Mains and compressed air enter a robot station through the narrow end of its cabinet. This wall closes that end. Datum: y from the cabinet's centreline, z from the floor.

- The side walls, outside faces at y ±215 mm, end against its inner face. Deck at z 230; roof's underside at z 1338.
- An air regulator's bracket is fixed outside by two M5 screws at y −168 and −132, z 894. Its hose leads down to the air connector.
- Air connector: M16 neck. Mains connector: M25 neck. They reach 20 and 24 mm inside and need a nut there.
- An air receiver stands inside: 230 mm across, its axis at y 20 and 133 mm from the wall's inner face, up to z 810.
- The door for access is on the −y side.
- IP54, 200 a year, hands brush the outer corners.

The receiver decides where things go. Its skin comes within 133 − 115 = 18 mm of the wall, less than the connectors' 20 and 24 mm, so they can't sit behind it. Both go to y −170, beside the receiver, whose edge is at y −95. That is also the door's side, where a hand can reach their nuts.

The air connector is at z 634, under the regulator, so its hose is short. The mains connector is 198 mm lower. Their holes are 16.5 and 25.5 mm; two of 5.5 mm take the bracket.

Since the side walls butt against it, the sheet can stay flat: 430 × 1108 mm of 2 mm DC01, laser-cut without a bend. Its upright edges thereby become the cabinet's corners, and their outer sides are broken by 0.4 mm. It is welded to the walls and powder-coated with them.

The part in CadQuery (millimetres):

```python
"""Rear wall."""

import cadquery as cq

CLEAR = {3: 3.4, 4: 4.5, 5: 5.5, 6: 6.6, 8: 9, 10: 11, 12: 13.5, 16: 17.5, 20: 22}
EDGE_BREAK = 0.4  # on the cut edges that a hand meets
DECK_Z = 230
REAR_X = -470
HALF_WIDTH = 215
TOP_Z = 1340
SHEET = 2
REGULATOR_AT = (-536, -150, 866)
BRACKET_SCREWS = (18, 28)
AIR_INLET_AT = (-170, 634)
POWER_INLET_AT = (-170, 436)
BULKHEAD_HOLE = 16.5
CONDUIT_HOLE = 25.5

BRACKET_HOLES = [(REGULATOR_AT[1] + side * BRACKET_SCREWS[0], REGULATOR_AT[2] + BRACKET_SCREWS[1]) for side in (-1, 1)]

rear = cq.Workplane("YZ", origin=(REAR_X, 0, 0))

result = (
    cq.Workplane("XY", origin=(REAR_X, -HALF_WIDTH, DECK_Z))
    .box(SHEET, 2 * HALF_WIDTH, TOP_Z - SHEET - DECK_Z, centered=False)
    .faces("<X")
    .edges("|Z")
    .chamfer(EDGE_BREAK)
    .copyWorkplane(rear)
    .pushPoints(BRACKET_HOLES)
    .circle(CLEAR[5] / 2)
    .cutBlind(SHEET)
    .copyWorkplane(rear)
    .pushPoints([AIR_INLET_AT])
    .circle(BULKHEAD_HOLE / 2)
    .cutBlind(SHEET)
    .copyWorkplane(rear)
    .pushPoints([POWER_INLET_AT])
    .circle(CONDUIT_HOLE / 2)
    .cutBlind(SHEET)
)
```
